A spring-loaded plunger locks an indexing spindle. This part closes the plunger's bore, guides its stem and lets it be parked. Measure z outward from the liner in which the plunger slides.

- Housing: bore of 11.99 mm, from z = 0 to the surface at z = 12.5.
- Plunger: an 8 mm piston, its top at z = 0 when seated, and a 5 mm stem. It must stop after lifting 5 mm.
- Cross pin: 2 x 10 mm, through the stem at z = 21.5.
- Spring: 6.7 mm across, 16 mm long as fitted, standing on the piston; 18 N at full lift.
- Parking: pulled out and turned 90 degrees, the plunger stays lifted by 3 to 4 mm. Turned back, it drops home.
- Knob on the stem: underside at z = 26 when seated.
- Retaining screw: an M5 tip enters from the side at z = 4.5 and reaches 1.5 mm into the bore.
- O-rings 5 x 1 (stem) and 10 x 1 (bore) keep coolant out.
- 300 a year.

One turned bush of C45, satin chromed, does the guiding, stopping, parking and sealing.

Its bore has three steps. The first 5 mm is 8.2 mm wide and lets the piston rise; the step to 7 mm then stops it at exactly 5 mm. The 7 mm bore holds the spring and ends at z = 16. From there a 5.2 mm eye guides the stem.

The top lies at z = 25, 1 mm under the knob. A slot 5 mm deep takes the cross pin when the plunger is seated, with 0.5 mm to spare below it. At full lift the pin clears the top by 0.5 mm and can turn. A notch 1 mm deep, square to the slot, then catches it and holds the plunger 3.5 mm up.

Both O-ring grooves leave 0.8 mm for the 1 mm cord, a squeeze of 20%. The stem's groove is at z = 18, so the cross pin's hole never rubs the ring in use.

A 5.2 mm side hole takes the retaining screw's tip.

The part in FreeCAD (millimetres):

```python
"""Guide bush."""

from math import sqrt

import FreeCAD as App
import Part
from FreeCAD import Vector

PLAY = 0.03
UP_W = 104
UP_BEVEL = 10
BEVEL_R = (UP_W - UP_BEVEL) / sqrt(2)
PLUNGER_LIFT = 5
LINER_D, LINER_L, LINER_R = 12, 12, 42  # a hardened jig bush, to which the piston is lapped
STEM_D = 5
BUSH_D, BUSH_TOP, BUSH_BORE, BUSH_EYE, LIFT_BORE = 10, 79, 7, 5.2, 8.2
BUSH_SLOT_W, BUSH_SLOT, BUSH_REST = 2.5, 5, 1
GLAND_W = 1.5
GLAND_DEPTH = 0.8
STEM_SEAL_R = 72
BUSH_SEAL_R = 63.5
KEEPER_R = 58.5
KEEPER_HOLE = 5.2
SPRING = {"wire": 0.7, "outer": 6.7, "active_coils": 9, "free_length": 25, "fitted_length": 16}
BUSH_R = LINER_R + LINER_L
BUSH_L, BUSH_SEAT_L, SPRING_ROOM = BUSH_TOP - BUSH_R, BEVEL_R - BUSH_R, SPRING["fitted_length"]


def gland(root, mouth, r):
    """An O-ring's groove in the guide bush."""
    low = Vector(0, 0, r - BUSH_R - GLAND_W / 2)
    outer = Part.makeCylinder(max(root, mouth), GLAND_W, low)
    return outer.cut(Part.makeCylinder(min(root, mouth), GLAND_W, low))


bush = Part.makeCylinder((LINER_D - 2 * PLAY) / 2, BUSH_SEAT_L)
bush = bush.fuse(Part.makeCylinder(BUSH_D / 2, BUSH_L)).removeSplitter()
bush = bush.cut(Part.makeCylinder(BUSH_EYE / 2, BUSH_L))
bush = bush.cut(Part.makeCylinder(BUSH_BORE / 2, SPRING_ROOM))
bush = bush.cut(Part.makeCylinder(LIFT_BORE / 2, PLUNGER_LIFT))
bush = bush.cut(gland(STEM_D / 2 + GLAND_DEPTH, STEM_D / 2, STEM_SEAL_R))
bush = bush.cut(gland(LINER_D / 2 - GLAND_DEPTH, LINER_D / 2, BUSH_SEAL_R))
for angle, depth in (0, BUSH_SLOT), (90, BUSH_REST):  # lifted out of the slot, the cross pin parks in the notch
    slot = Part.makeBox(LINER_D, BUSH_SLOT_W, depth, Vector(-LINER_D / 2, -BUSH_SLOT_W / 2, BUSH_L - depth))
    slot.rotate(Vector(0, 0, 0), Vector(0, 0, 1), angle)
    bush = bush.cut(slot)
# the bush screw's tip stands in this hole
bush = bush.cut(Part.makeCylinder(KEEPER_HOLE / 2, LINER_D / 2, Vector(0, 0, KEEPER_R - BUSH_R), Vector(1, 0, 0)))

result = bush.removeSplitter()
Part.show(result)
```
